An autoclave's door and its cover swing on different hinges, so a bracket inside the cover must take the door along while letting the two slide on each other. At each of the door's two beams a 10 mm guide pin ends 13.5 mm above the beam, on a head 3 mm high; during opening it moves 54 mm to the left relative to the cover. The cover has two fixing points 13 mm in front of the pin's axis and 19.5 mm above the beam, one in line with the shut door's pin and one 50 mm to its left, with a rib 22 mm to the right of the pin and another 33 mm above the beam. The door's upright lock shaft rises past the lower bracket, its near side 68 mm to the left of the shut door's pin. The cover comes down onto the pins from 8 mm higher and is pulled with up to 70 N; 800 brackets a year, in warm, damp air.

A straight slot across the door lets the pin slide sideways and still passes on a pull to the front. I fold an angle from 2 mm 304: a flange 20 mm high meets the cover's fixing points, and a shelf 26 mm deep carries the slot.

The slot is 10.6 mm wide, so the cover has little rattle. It gives 58 mm of travel for the 54 needed, and the pin never reaches its ends. The bracket's left end lies 65 mm from the shut door's pin, 3 mm short of the lock shaft. The shelf's underside lies 7.5 mm above the beam, clear of the pin's head. With the cover 8 mm higher it is at 15.5 mm, above the pin's tip at 13.5, so the cover can come in from the front and then drop.

A pull bears on the strip behind the slot, 7.7 mm wide. Even with all 70 N on one bracket at mid-slot, it sees 70 × 68.6 / 4 / (2 × 7.7² / 6) = 61 MPa. Laser cutting and one bend suit 800 a year, and tumbling takes off the burrs.

The part in OpenSCAD (millimetres):

```openscad
// Guide bracket. x = 0 is its left end, and the shut door's pin stands at x = 65;
// y = 0 is the flange's front face, on the cover's fixing points;
// z = 0 is the shelf's underside, 7.5 above the beam.
// HOOK (the pin's axis) and GUIDE_Y (the flange's face) are places in the whole
// machine; only the 13 between them in y is used here.

$fn = 96;

PLATE = 2;
HOOK = [526, -48];
GUIDE_D = 10;
GUIDE_Y = -61;
GUIDE_L = 80;
GUIDE_SCREWS = [for (x = [15, GUIDE_L - 15]) [x, 12]];
eps = 0.01;

function arc(c, r, a0, a1, n = 24) =
    [for (i = [0:n]) let (a = a0 + (a1 - a0) * i / n) c + r * [cos(a), sin(a)]];

// Sheet on z = 0 with a front wall of this height folded up, inside radius t.
module pan(length, width, t, front) {
    bend = [2 * t, 2 * t];
    rotate([90, 0, 90])
        linear_extrude(length)
            polygon(concat(
                arc(bend, 2 * t, 180, 270),
                [[width, 0], [width, t]],
                arc(bend, t, 270, 180),
                [[t, front], [0, front]]
            ));
}

module slot(spacing, d) {
    hull()
        for (x = [-spacing / 2, spacing / 2])
            translate([x, 0]) circle(d = d);
}

difference() {
    pan(GUIDE_L, 26, PLATE, front = 20);

    translate([38, HOOK.y - GUIDE_Y, -eps])
        linear_extrude(PLATE + 2 * eps)
            slot(58, GUIDE_D + 0.6);

    for (s = GUIDE_SCREWS)
        translate([s.x, -eps, s.y])
            rotate([-90, 0, 0])
                cylinder(d = 3.8, h = PLATE + 2 * eps);
}
```
